- Holds a drone's battery down on its tray. Foam pads at the battery's ends already stop it sliding fore and aft.
- Datum: tray surface z = 0, battery centreline y = 0.
- Battery: hard case, 76 mm wide, 84 high, 168 long, 2.05 kg.
- Fixing points: an M3 thread in the tray at y = 47 and one at y = −47, at mid-length.
- Neighbours: a circuit board begins at y = 54 and an electronics box at y = −55. Keep 20 mm or less above the battery.
- Worst load: 5 g upward, 100 N.
- It comes off for every battery change.
- Dry bay; salt air when the hatch is open.
- 20 a year.

A webbing strap would stretch and need a buckle, and there are only 16 mm beside the battery. I fold a hat section from 1 mm aluminium sheet, 30 mm wide, so that two screws release it.

Inside it measures 77 × 86 mm, 1 mm wider and 2 mm higher than the case. Folds and case scatter by some 0.3 mm each: a strap of exactly 76 × 84 mm could come out 0.6 mm too tight and jam on the sides, or leave the battery loose in height. Two strips of soft EPDM foam, 30 × 10 mm and 3 mm thick, are stuck across under the top, each 3 mm in from a leg. The gap there is 1.4 to 2.6 mm, so they always press on the battery; at 5 g they give, and it rises by 2 mm at most. The feet end at y = ±53, 1 mm short of the circuit board. Each has a 3.4 mm hole at ±47. The bends have a 1 mm inside radius, which 5052-H32 takes without cracking.

Upward load bends the feet and the top. Each leg pulls 50 N, about 5.3 mm from the edge of the screw head: 265 N mm / 5 mm³ = 53 MPa. Each foam strip pushes with 50 N, 8.5 mm from the middle of its leg: 425 N mm / 5 mm³ = 85 MPa. Both are well below yield. A single strip along the top would load its middle too, with up to 100 N × 78 mm / 8 = 975 N mm, or 195 MPa: about yield. Thicker sheet would only add weight. The strap is tumbled, so that its edges don't cut leads.

The part in CadQuery (millimetres):

```python
"""Battery strap. The brief's y runs along x here; z = 0 is the tray's surface."""

import cadquery as cq

SIDES = (1, -1)  # left, right
CLEAR = {2: 2.4, 3: 3.4, 4: 4.5, 5: 5.5, 6: 6.6, 8: 9, 10: 11, 12: 13.5}  # clearance holes, ISO 273
BATTERY, STRAP_W, STRAP_T, STRAP_FOOT = (168, 76, 84), 30, 1, 14
STRAP_PLAY = (1, 2)  # over the battery's width and height; two foam strips under the top, 3 mm thick, take up the height

STRAP_Y = BATTERY[1] / 2 + STRAP_T + STRAP_FOOT / 2 + 1

y, top, t = (BATTERY[1] + STRAP_PLAY[0]) / 2, BATTERY[2] + STRAP_PLAY[1], STRAP_T
end = STRAP_Y + STRAP_FOOT / 2 - 1
# a third number rounds that corner
half = [(y, top, t), (y, 0, 2 * t), (end, 0), (end, t), (y + t, t, t), (y + t, top + t, 2 * t)]
corners = half + [(-u, v, *r) for u, v, *r in half[::-1]]

strap = (
    cq.Workplane("XZ")
    .polyline([corner[:2] for corner in corners])
    .close()
    .extrude(STRAP_W / 2, both=True)
)
for u, v, radius in [corner for corner in corners if len(corner) > 2]:
    strap = strap.edges("|Y").edges(cq.selectors.NearestToPointSelector((u, 0, v))).fillet(radius)

holes = (
    cq.Workplane("XY")
    .pushPoints([(side * STRAP_Y, 0) for side in SIDES])
    .circle(CLEAR[3] / 2)
    .extrude(t)
)
strap = strap.cut(holes)

result = strap
```
